Above a prosthetic knee, a standard pyramid carries the wearer's socket. Design it to sit on the knee's aluminium head. The datum is the head's flat top, on the centre line.

- Upward it must match standard receivers: dome of 25 mm radius centred 13.6 mm below the datum, four flanks 16.5 mm across at 23 mm up, undercut 8 degrees. Four M8 set screws press on the flanks 15 mm up.
- The head is 34 mm wide. An axle seat of 12.4 mm diameter crosses it, centred 21 mm below the datum.
- The pyramid must not turn or lift in the head.
- Load: 1,334 N at each step for 3 million steps, 2,240 N once, and up to 165 N m of bending.
- Sweat and rain; receivers are refitted often.
- Yearly need: 6,000.

Set screws bite the same flanks at every refit, and each step loads the narrow neck below them. That asks for a hard, rust-resistant steel: 420, turned from bar, milled on four sides, hardened and ground on its stud.

Flanks and corners run into the dome with a 3 mm radius, since a sharp root there would start a crack. The dome's foot is 41 mm across and bears on the head's top over its whole 34 mm of width, so bending is spread well outside the stud.

The stud is 18.04 mm in diameter, for a press fit in an 18 mm bore. It is 13 mm long because the axle seat begins 14.8 mm down. A 5 mm cross hole, 7 mm below the top, takes a pin that stops it from lifting and turning. The hole is drilled square to the flanks, so it also sets their direction in the head.

A relief groove runs round the stud under the dome's foot, 2 mm wide and 0.5 mm deep, with a 0.8 mm radius at each end of its floor. Without it the two would meet in a sharp inside corner, where a crack could start in hardening or in use. If the stud took the whole 165 N m, it would see 286 MPa there, and a corner of 0.1 mm radius, with a notch factor of about 4, would make that some 1,150 MPa. The groove leaves 17.04 mm of stud and so 340 MPa, but its notch factor is about 2.2, which makes 750 MPa.

The groove also lets the grinding wheel run out, and leaves 10 mm of the stud's length for the press fit. Its upper radius ends 18.64 mm across, inside the 18.8 mm mouth of the bore's 0.4 mm chamfer, so the dome's foot still lands flat on the head.

CAD program (CadQuery, mm):

```python
"""Pyramid."""

import math
import cadquery as cq

PRESS = 0.02
HEAD_TOP = 21
DOME_R, DOME_FOOT_R, PYRAMID_FLOOR, PYRAMID_TOP, PYRAMID_WIDE, PYRAMID_FLANK = 25, 21, 8.5, 23, 16.5, 8
PYRAMID_NECK_R, PYRAMID_FLARE, PYRAMID_BEVEL = 8.6, 12, (3, 2)  # its turned corners
ROOT_R = 3  # flanks and corners blend into the dome: a notch factor of 1.5
STUD_D, STUD_LONG = 18, 13  # plain, pressed into the head with the flanks held square
RELIEF_WIDE, RELIEF_DEEP, RELIEF_R = 2, 0.5, 0.8  # groove under the dome's foot; the chamfer of the head's bore clears its radius
LOCK_D = 5
LOCK_Z = 14


def polar(radius, angle, about=(0, 0)):
    return about[0] + radius * math.cos(math.radians(angle)), about[1] + radius * math.sin(math.radians(angle))


def dome_height(radius):
    return math.sqrt(DOME_R ** 2 - radius ** 2) - math.sqrt(DOME_R ** 2 - DOME_FOOT_R ** 2)


def flank_at(z):
    """Half the pyramid's width at that height over the dome's foot."""
    return PYRAMID_WIDE / 2 - (PYRAMID_TOP - z) * math.tan(math.radians(PYRAMID_FLANK))


DOME_CENTRE, ROOT_ANGLE = (0, dome_height(0) - DOME_R), math.degrees(math.acos((PYRAMID_NECK_R + ROOT_R) / (DOME_R + ROOT_R)))
ROOT_CENTRE, ROOT_ARC = polar(DOME_R + ROOT_R, ROOT_ANGLE, DOME_CENTRE), (180 + ROOT_ANGLE, 180 - PYRAMID_FLARE)
ROOT_END = polar(ROOT_R, ROOT_ARC[1], ROOT_CENTRE)
PYRAMID_R = ROOT_END[0] + (PYRAMID_TOP - PYRAMID_BEVEL[1] - ROOT_END[1]) * math.tan(math.radians(PYRAMID_FLARE))

RIM = DOME_FOOT_R - 0.5
RIM_ANGLE = math.degrees(math.acos(RIM / DOME_R))

STUD_R = STUD_D / 2 + PRESS
RELIEF_FLOOR = STUD_R - RELIEF_DEEP
RELIEF_LOW = (RELIEF_FLOOR + RELIEF_R, RELIEF_DEEP - RELIEF_WIDE + RELIEF_R * math.tan(math.radians(22.5)))
RELIEF_HIGH = (RELIEF_FLOOR + RELIEF_R, -RELIEF_R)

# the dome with the turned pyramid on it
pyramid = (
    cq.Workplane("XZ")
    .lineTo(RIM, 0)
    .lineTo(RIM, dome_height(RIM))
    .threePointArc(polar(DOME_R, (RIM_ANGLE + ROOT_ANGLE) / 2, DOME_CENTRE), polar(DOME_R, ROOT_ANGLE, DOME_CENTRE))
    .threePointArc(polar(ROOT_R, sum(ROOT_ARC) / 2, ROOT_CENTRE), ROOT_END)
    .lineTo(PYRAMID_R, PYRAMID_TOP - PYRAMID_BEVEL[1])
    .lineTo(PYRAMID_R - PYRAMID_BEVEL[0], PYRAMID_TOP)
    .lineTo(0, PYRAMID_TOP)
    .close()
    .revolve(360, (0, 0, 0), (0, 1, 0))
)

# the four flanks
flank = (
    cq.Workplane("XZ")
    .polyline([
        (DOME_FOOT_R, PYRAMID_FLOOR),
        (flank_at(PYRAMID_FLOOR), PYRAMID_FLOOR),
        (flank_at(PYRAMID_TOP), PYRAMID_TOP),
        (DOME_FOOT_R, PYRAMID_TOP),
    ])
    .close()
    .extrude(100, both=True)
    .edges("<X")
    .fillet(ROOT_R)
)
for k in range(4):
    pyramid = pyramid.cut(flank.rotate((0, 0, 0), (0, 0, 1), 90 * k))

# the stud with its relief groove
stud = (
    cq.Workplane("XZ")
    .moveTo(0, -STUD_LONG)
    .lineTo(STUD_D / 2 - 0.6, -STUD_LONG)
    .lineTo(STUD_R, 1 - STUD_LONG)
    .lineTo(STUD_R, -RELIEF_WIDE)
    .lineTo(*polar(RELIEF_R, 225, RELIEF_LOW))
    .threePointArc(polar(RELIEF_R, 202.5, RELIEF_LOW), polar(RELIEF_R, 180, RELIEF_LOW))
    .lineTo(*polar(RELIEF_R, 180, RELIEF_HIGH))
    .threePointArc(polar(RELIEF_R, 135, RELIEF_HIGH), (RELIEF_FLOOR + RELIEF_R, 0))
    .lineTo(RELIEF_FLOOR, 1)  # it ends inside the dome
    .lineTo(0, 1)
    .close()
    .revolve(360, (0, 0, 0), (0, 1, 0))
)

lock = cq.Workplane("XZ", origin=(0, 0, LOCK_Z - HEAD_TOP)).circle(LOCK_D / 2).extrude(STUD_D, both=True)

result = pyramid.union(stud).cut(lock)
```
